On a standing-up wheelchair the seat hangs from a link on each side. This part holds the right link's upper pin above the sloping frame beam.

Datum: s runs down the beam from its upper end, t is square to it from its centre line. The part lies on the beam's flat inner face, 70 mm deep. That face has M6 threads at s = 56 and 80, t = ±16, and two 6 mm dowels standing out 10 mm at s = 68, t = ±16. A pivot washer of 24 mm, with its screw head, turns at s = 102, t = -9 and must stay free.

The link's pin is at s = 164, t = 238: a 12 mm sleeve with a 3 mm spigot, clamped by an M6 screw. The link's mid-plane is 6.5 mm outboard of the beam's inner face; the seat rail passes 20 mm inboard of it. The link pulls with 1.7 kN, nearly straight toward the beam. 200 a year, indoors.

The pull passes about 123 mm from the middle of the fixing, so it turns the bracket on the beam with 1,700 x 0.123 = 209 N m. The two dowels, 32 mm apart, take this as 6.5 kN each: about 109 MPa on 6 x 10 mm of plate. The screws then only clamp.

I mill it from 12 mm 6061-T6 plate, which leaves 8 mm to the passing rail. The screw heads are sunk, so nothing stands into that gap. A 25 mm hole clears the pivot washer.

The neck curves up to the pin and has two windows 17 mm wide. At the lower one about 28 mm of metal remains, in two rails. Bending in the plate's plane gives some 50 MPa, the rails' own bending between the window's ends adds 28, and the link's 12.5 mm offset 32: about 110, against a yield of 240.

The upper window is the weak spot. At its top each rail is only about 9 mm wide, and the pull crosses the rails at 40 degrees. The 1.1 kN across them bends each with 0.54 kN x 31 mm = 17 N m, or some 100 MPa. The neck's bending and thrust add about 30, the offset 37 and the twist about 30. That makes near 200 MPa: it holds, but with only a fifth in hand. Left solid there, the neck would see about 60, so that window is better left out. At the tip are the sleeve's 12 mm seat, 3 mm deep, and an M6 thread through the plate. Outer edges are rounded by 2 mm for hands.

CAD program (CadQuery, mm):

```python
"""Seat bracket right."""

from math import atan2, cos, degrees, dist, radians, sin, tan
import cadquery as cq

CLEAR = {3: 3.4, 4: 4.5, 5: 5.5, 6: 6.6, 8: 9}  # ISO 273 clearance holes
COUNTERBORE = {5: (9.5, 5.5), 6: (10.5, 6.5), 8: (14, 8.5)}  # for ISO 4762 heads
LEAD_IN = 0.4
SLIP = 0.03


def polar(radius, angle, centre=(0, 0)):
    return centre[0] + radius * cos(radians(angle)), centre[1] + radius * sin(radians(angle))


def heading(a, b):
    return degrees(atan2(b[1] - a[1], b[0] - a[0]))


BEAM = cq.Plane(origin=(-526, 506, 0), xDir=(*polar(1, -35), 0), normal=(0, 0, 1))
WEB_AT = 16
BRACKET_SCREWS = [(s, t) for s in (56, 80) for t in (-WEB_AT, WEB_AT)]
BRACKET_DOWELS = [(68, t) for t in (-WEB_AT, WEB_AT)]
DOWEL_D = 6
LOW_PIVOT = (102, -9)
SLEEVE_D = 12
SLEEVE_SPIGOT = 3
PLATE_R = 2
SEAT_LINK_TOP = (-255, 607)
BRACKET_T = 12


def rounded(*corners):
    """A polygon of corners (x, y, radius)."""
    outline = cq.Workplane("XY")
    for i, (before, corner, after) in enumerate(zip(corners[-1:] + corners[:-1], corners, corners[1:] + corners[:1])):
        here, radius = corner[:2], corner[2]
        back, on = heading(here, before), heading(here, after)
        half = ((on - back + 180) % 360 - 180) / 2
        reach, inset = radius / tan(radians(abs(half))), radius / sin(radians(abs(half))) - radius
        start = polar(reach, back, here)
        outline = outline.lineTo(*start) if i else outline.moveTo(*start)
        outline = outline.threePointArc(polar(inset, back + half, here), polar(reach, on, here))
    return outline.close()


def slot(a, b, width):
    return (
        cq.Workplane("XY")
        .center((a[0] + b[0]) / 2, (a[1] + b[1]) / 2)
        .slot2D(dist(a, b) + width, width, heading(a, b))
    )


def make_seat_bracket_left():
    """X is s and Y is t. Z = 0 lies in the plate's middle; the beam is on the +Z face here, and on the -Z face once mirrored."""
    top = BRACKET_T / 2
    tip = BEAM.toLocalCoords(cq.Vector(*SEAT_LINK_TOP, 0)).toTuple()[:2]

    bracket = rounded(
        (44, -30, 8),
        (121, -30, 10),
        (121, 12, 12),
        (100, 36, 20),
        (118, 140, 260),
        (tip[0] + 23, tip[1] + 4, 13),
        (tip[0] - 4, tip[1] + 23, 13),
        (78, 150, 300),
        (44, 10, 60),
    ).extrude(top, both=True)
    for a, b in (((77, 48), (94, 124)), ((108, 156), (tip[0] - 22, tip[1] - 30))):
        bracket = bracket.cut(slot(a, b, 17).extrude(top, both=True))
    bracket = bracket.faces("|Z").edges().fillet(PLATE_R)

    # the screws lie symmetrically about the X axis
    bracket = (
        bracket.faces("<Z").workplane(origin=(0, 0, 0))
        .pushPoints(BRACKET_SCREWS)
        .cboreHole(CLEAR[6], *COUNTERBORE[6])
    )
    bracket = (
        bracket.faces(">Z").workplane(origin=(0, 0, 0))
        .pushPoints([LOW_PIVOT])
        .hole(25)
        .pushPoints(BRACKET_DOWELS)
        .cskHole(DOWEL_D + SLIP, DOWEL_D + SLIP + 2 * LEAD_IN, 90)
    )

    # The spigot's seat and the thread for a sleeve.
    return (
        bracket.faces(">Z").workplane(origin=(0, 0, 0))
        .pushPoints([tip])
        .cboreHole(6, SLEEVE_D, SLEEVE_SPIGOT)
        .faces(">Z")
        .edges(cq.selectors.NearestToPointSelector((*tip, top)))
        .chamfer(LEAD_IN)
    )


piece = make_seat_bracket_left()

result = piece.mirror("XY")
```
